- Holds a battery plate 17 mm below a quadcopter's lower frame plate at four bolts, and shields the bolt ends under it. One shape must serve above and below the battery plate.
- Datum: underside of the frame plate, measured downward. An M3 bolt, threaded all along, ends at 33.8 mm.
- A lock nut, 5.5 mm across flats and 4 mm high, already sits on the bolt from 0 to 4 mm.
- The battery plate, 1.6 mm thick, lies from 17 to 18.6 mm. A second such nut clamps the stack from below and is run up with a nut driver.
- The bolt end must not stand out.
- Load: a 278 g pack in a 10 g stop, 27 N over four bolts, sideways along the battery plate. The pack's middle lies at 32.1 mm.
- 8,000 a year.

The same piece has to cover one nut and seat another, so I give it a pocket at one end only. It is turned from 13 mm acetal bar, 17 mm long, with a 3.2 mm bore for the bolt.

The pocket is 9 mm across and 10 mm deep. Pocket up, it swallows the 4 mm nut under the frame with 6 mm to spare. Turned over below the battery plate, its 7 mm floor carries the second nut, from 25.6 to 29.6 mm. The bolt ends at 33.8 mm and the post at 35.6 mm, so the thread stays 1.8 mm inside.

The nut is 6.4 mm over its corners, which leaves 1.3 mm all round for the driver's wall. The post's own wall is 2 mm. The load is slight, though it acts sideways and tips the posts. A quarter of 27 N x 32.1 mm is 217 N·mm; on the pocket's ring, with a section modulus of 166 mm³, that is 1.3 MPa, and acetal yields at about 65 MPa. Tipping on its rim, 6.2 mm from the bolt's axis, a post pulls its bolt with 35 N, and on about 16 mm² under the nut that is 2.2 MPa. Both ends have 0.3 mm chamfers.

CAD program (FreeCAD, mm):

```python
"""Post. A plain spacer on a through bolt. Its pocket covers the frame's lock nut above the battery plate, and holds the plate's own below it. Drawn as it stands on the battery plate: z = 0 is the closed end, and the pocket opens upward at z = 17, against the frame plate's underside."""

import FreeCAD as App
import Part
from FreeCAD import Vector

M3_CLEAR = 3.2
LEAD_IN = 0.3
POST_D, POST_LENGTH = 13, 17
POST_POCKET = (9, 10)  # takes a lock nut and its driver

post = Part.makeCylinder(POST_D / 2, POST_LENGTH)
post = post.makeChamfer(LEAD_IN, [e for e in post.Edges if isinstance(e.Curve, Part.Circle)])
hole = Part.makeCylinder(M3_CLEAR / 2, POST_LENGTH + 2, Vector(0, 0, -1))
pocket = Part.makeCylinder(POST_POCKET[0] / 2, POST_POCKET[1] + 1, Vector(0, 0, POST_LENGTH - POST_POCKET[1]))
post = post.cut(hole).cut(pocket)

result = post
Part.show(result)
```
